- Limits the view of a downward radiometer to a cone of about 7°.
- It drops into a Ø12 seat in the aluminium head. The seat's floor has a Ø10 light way through it.
- The window's inner face lies 3 mm above that floor, and 64.5 mm from the front of the lens.
- The window is silica, Ø16 × 2. It is pressed down by a threaded ring and must rest on something softer than metal.
- A 12 × 1.5 O-ring lies round the top 1.2 mm of the seat and needs support on its inside.
- Stray light must not be reflected towards the lens.
- Sealed, dry space, 0 to 50 °C; 40 a year.

The hole follows from the field: 2 × 64.5 × tan 3.5° = 7.9 mm, so it is 8 mm.

The ring has two more jobs. At 3 mm high it comes level with the window's inner face, so the window rests on it and not on the head's metal. Its upper edge also stands inside the O-ring and keeps it from creeping inward under the squeeze.

Black acetal suits all three: soft against silica, dark, and simple to turn and part off from rod. The outside is 11.9 mm, so it drops into the Ø12 seat by hand. A 0.5 mm chamfer on the lower edge keeps it off the seat's corner, so it lies flat on the 1 mm ledge round the light way.

CAD program (CadQuery, mm):

```python
"""Aperture."""

import cadquery as cq

LEAD_IN = 0.5
APERTURE_D, APERTURE_H, APERTURE_HOLE = 12, 3, 8

result = (
    cq.Workplane("XY")
    .circle((APERTURE_D - 0.1) / 2)
    .extrude(APERTURE_H)
    .faces("<Z")
    .edges()
    .chamfer(LEAD_IN)
    .faces(">Z")
    .workplane(origin=(0, 0, APERTURE_H))
    .hole(APERTURE_HOLE)
)
```
